- A soft roll round a toy robot's neck, closing the joint between body and head and carrying two buttons.
- All sizes in mm; heights from the table, radii from the vertical axis.
- Below: the body's flat top at height 42.2, radius 12.5 to 15.5.
- Above: the head's flat underside at 50.5, out to radius 15.7. The head goes on last; its neck, radius 12.5, fills the collar and has a keyway at the back, 4.15 wide and 3.15 deep, open downward.
- Inside: a hard core whose crown ends at height 45.
- Buttons: 5.8 across, narrowing to a flat 4.2 back. They sit at height 46.2, 18.5° either side of the front, with their backs 15.8 from the axis.
- The buttons must face forward with no measuring at assembly.
- 100,000 a year, glued, indoors.

The neighbours fix the height at 8.3 mm and the bore at 12.5 mm radius. The outside is mine: it bulges from 15.7 mm radius at both edges to 16.8 in the middle, so it reads as a rolled strip of dough and meets the head flush.

EVA foam gives the matt surface and the colour. The wall is 3.2 mm at the edges. It is still 3.3 mm behind the button seats, because the bulge makes up for the 1 mm that the buttons sink in.

Nothing on the body's round top sets the angle, so a lug inside the back does. It is 4.0 mm wide and 3.0 mm deep and slides into the neck's keyway as the head comes down. It starts at height 46, above the core's crown.

The mould parts at the widest line. A slide from the front presses both button seats, so their spacing never varies.

The model, in FreeCAD:

```python
"""Collar."""

import FreeCAD as App
import Part
from FreeCAD import Vector
from math import atan2, cos, radians, sin, tan

WALL = 1.0
TORSO_FROM, TORSO_TO, TORSO_R, TORSO_LEAN = 18.8, 42.2, 18.2, 6.5
DOUGH_WALL = 3.0


def torso_r(z):
    return TORSO_R - (z - TORSO_FROM) * tan(radians(TORSO_LEAN))


def core_r(z):
    return torso_r(z) - DOUGH_WALL


KEY_WIDTH = 4.0
LUG_DEPTH, LUG_FROM = 3.0, 46.0  # in the collar
COLLAR_TO, COLLAR_R, COLLAR_EDGE_R = 50.5, 16.8, 15.7
NECK_R = core_r(TORSO_TO)
BUTTON_D, BUTTON_HEIGHT, BUTTON_BACK_D, BUTTON_WIDEST = 5.8, 3.0, 4.2, 1.1
COLLAR_BUTTON_Z, COLLAR_BUTTON_ANGLE, COLLAR_BUTTON_SINK = 46.2, 18.5, 1.0
COLLAR_BUTTONS = [
    App.Placement(Vector(0, 0, 0), App.Rotation(Vector(0, 0, 1), side * COLLAR_BUTTON_ANGLE))
    * App.Placement(Vector(0, COLLAR_BUTTON_SINK - COLLAR_R, COLLAR_BUTTON_Z), App.Rotation(Vector(1, 0, 0), 90))
    for side in (-1, 1)
]


def collar_lug(start):
    """A lug inside the back of the collar; it stands in a keyway of the neck."""
    depth = LUG_DEPTH + WALL
    lug = Part.makeBox(KEY_WIDTH, depth, COLLAR_TO - start, Vector(-KEY_WIDTH / 2, NECK_R + WALL - depth, start))
    upright = [e for e in lug.Edges if e.BoundBox.ZLength > (COLLAR_TO - start) / 2]
    return lug.makeFillet(WALL / 2, upright)


def make_button():
    top = Vector(0, 0, BUTTON_HEIGHT)
    middle = Vector(0, 0, 0)
    back = Vector(BUTTON_BACK_D / 2, 0, 0)
    widest = Vector(BUTTON_D / 2, 0, BUTTON_WIDEST)

    # the arc is upright at the widest point
    step = (BUTTON_D - BUTTON_BACK_D) / 2
    arc_r = (step**2 + BUTTON_WIDEST**2) / (2 * step)
    half = atan2(BUTTON_WIDEST, arc_r - step) / 2
    arc_middle = Vector(BUTTON_D / 2 - arc_r + arc_r * cos(half), 0, BUTTON_WIDEST - arc_r * sin(half))

    dome = Part.BezierCurve()
    dome.setPoles([
        widest,
        Vector(BUTTON_D / 2, 0, (BUTTON_WIDEST + BUTTON_HEIGHT) / 2),
        Vector(BUTTON_D / 4, 0, BUTTON_HEIGHT),
        top,
    ])
    profile = Part.Wire([
        Part.LineSegment(top, middle).toShape(),
        Part.LineSegment(middle, back).toShape(),
        Part.Arc(back, arc_middle, widest).toShape(),
        dome.toShape(),
    ])
    return Part.Face(profile).revolve(Vector(0, 0, 0), Vector(0, 0, 1), 360)


edge_bottom = Vector(COLLAR_EDGE_R, 0, TORSO_TO)
neck_bottom = Vector(NECK_R, 0, TORSO_TO)
neck_top = Vector(NECK_R, 0, COLLAR_TO)
edge_top = Vector(COLLAR_EDGE_R, 0, COLLAR_TO)
profile = Part.Wire([
    Part.LineSegment(edge_bottom, neck_bottom).toShape(),
    Part.LineSegment(neck_bottom, neck_top).toShape(),
    Part.LineSegment(neck_top, edge_top).toShape(),
    Part.Arc(edge_top, Vector(COLLAR_R, 0, (TORSO_TO + COLLAR_TO) / 2), edge_bottom).toShape(),
])
collar = Part.Face(profile).revolve(Vector(0, 0, 0), Vector(0, 0, 1), 360)

button = make_button()
for place in COLLAR_BUTTONS:
    collar = collar.cut(button.transformed(place.toMatrix()))
collar = collar.fuse(collar_lug(LUG_FROM)).removeSplitter()

result = collar
Part.show(result)
```
